A 1.5 mm steel shaft turns a toy quadcopter's propeller at up to 5,800 rpm. It needs a plain bearing, greased once for life, that also carries the lift of 0.45 N.

Measured from the shoulder in the nylon holder that the bearing stands on:

- the holder's seat is 2.3 mm in diameter and ends at 12.7 mm;
- the hub of an acetal gear wheel turns above it, its flat end at 13.1 mm with the shaft in the middle of its end float. The float leaves 0.1 mm between hub and bearing there;
- the hub's end is 3.1 mm across, with a chamfer round the shaft out to 1.65 mm.

Lift presses the hub on the bearing. The propeller's tips, 66.5 mm out, should not move by more than 0.5 mm either way through play in the bearing. Quantity: 240,000 a year.

Brass runs well on greased steel and cuts quickly, so the sleeve is turned from C360 bar.

It is 13 mm long, which puts its end 0.3 mm above the nylon. The hub then rubs on brass only. The contact ring, from 1.65 to 2.4 mm, measures 2.4 mm², so the lift gives 0.45 / 2.4 = 0.19 MPa. At full speed the ring's middle moves at 0.6 m/s, which makes 0.12 MPa m/s, a light duty for grease.

The bore is 1.55 mm, 0.05 over the shaft. Over 13 mm that lets the shaft tilt by 0.05 / 13, or 0.26 mm either way at the propeller's tip.

The outside is 2.4 mm, 0.1 over the seat, so it holds by its press fit. A 0.15 mm chamfer starts it in the nylon. The other end stays square, to keep the whole thrust face.

The part in OpenSCAD (millimetres):

```openscad
// Bearing sleeve.

$fn = 96;

SHAFT_D = 1.5;
SLEEVE_D = 2.4;
SLEEVE_L = 13;
SLEEVE_PLAY = 0.05;
SLEEVE_CHAMFER = 0.15;
eps = 0.01;

module bearing_sleeve() {  // chamfered where it enters its seat; the other end is the thrust face
    difference() {
        rotate_extrude()
            polygon([
                [0, 0],
                [SLEEVE_D / 2 - SLEEVE_CHAMFER, 0],
                [SLEEVE_D / 2, SLEEVE_CHAMFER],
                [SLEEVE_D / 2, SLEEVE_L],
                [0, SLEEVE_L]
            ]);
        translate([0, 0, -eps])
            cylinder(d = SHAFT_D + SLEEVE_PLAY, h = SLEEVE_L + 2 * eps);
    }
}

bearing_sleeve();
```
